A robot's turret needs a sacrificial stop that ends its turn against a hard 22 mm dog in the base, both standing 124 mm from the turning axis; 1,500 a year. Measured down from the turret's sole, the dog's top lies at 34 mm and the base's face at 65 mm (it reaches under the stop only near the dog; at the base's sides the way down is free to 150 mm), a reducer of 222 mm diameter turns with the turret inside the stop's circle, and above the sole the aluminium turret offers a solid lug 44 mm thick. It must bear the drive's peak of 1,000 N m, absorb about 440 J in a runaway without breaking the lug, and then come out downwards with hand tools.

The drive puts 1,000 / 0.124 = 8.1 kN on the stop, and a runaway must be taken by bending, so I want a ductile pin: S355 bar, turned and left soft.

It is 100 mm long. 38 mm sit in the lug and 62 mm hang below the sole, which overlaps the dog by 28 mm and clears the base by 3. From the sole to the middle of the overlap is 48 mm, so the peak bends it with 387 N m. S355 over 16 mm thick is sure only to 345 MPa, so at 20 mm diameter the full plastic moment is 20³ / 6 × 345 = 460 N m: it holds, though its skin yields. The same diameter leaves 3 mm to the reducer.

The diameter is 0.03 under its 20 mm socket, a slip fit that puts no standing stress in the casting. One M6 thread, 14 mm deep in the upper end, takes a screw from above. To change the pin, the turret is first turned until it hangs beside the base, as over the base's face it has only 3 mm of the 38 it needs. With the screw out, a straight pin drops; a bent one will bind, and is driven down by blows on the head of a 60 mm M6 screw, turned fully into its thread from above; a punch would find only the open thread. Both ends have 1 mm chamfers. The energy it absorbs is still to be tested.

The part in OpenSCAD (millimetres):

```openscad
// Stop pin, upright on its own axis. Heights count up from the underside of the robot's base: the turret's sole is at 278.

$fn = 96;

PITCH = 1;  // M6
PLAY = 0.03;
POINT = 140;  // drill point
STOP_PIN_D = 20;
STOP_PIN_Z = [216, 316];
STOP_LUG_TOP = 322;
STOP_PIN_EDGE = 1;

// The screw's head bears at seat, the thread begins at the pin's top.
STOP_BOLT_SEAT = STOP_LUG_TOP - 2;
STOP_BOLT_M = 6;
STOP_BOLT_LENGTH = 16;

eps = 0.01;

// A turned pin from z0 to z1, with a chamfer on both ends.
module pin(d, z0, z1, edge) {
    r = d / 2;
    rotate_extrude()
        polygon([
            [0, z0], [r - edge, z0], [r, z0 + edge],
            [r, z1 - edge], [r - edge, z1], [0, z1]
        ]);
}

// A tapped hole, down from top: the thread ends at to, the drill runs on by two pitches.
module tapped(top, to, m, pitch) {
    r = (m - pitch) / 2;
    floor_z = to - 2 * pitch;
    rotate_extrude()
        polygon([
            [0, floor_z - r / tan(POINT / 2)], [r, floor_z], [r, to],
            [m / 2, to], [m / 2, top + eps], [0, top + eps]
        ]);
}

difference() {
    pin(STOP_PIN_D - PLAY, STOP_PIN_Z[0], STOP_PIN_Z[1], STOP_PIN_EDGE);

    // end thread
    tapped(STOP_PIN_Z[1], STOP_BOLT_SEAT - STOP_BOLT_LENGTH - 2.1 * PITCH, STOP_BOLT_M, PITCH);
}
```
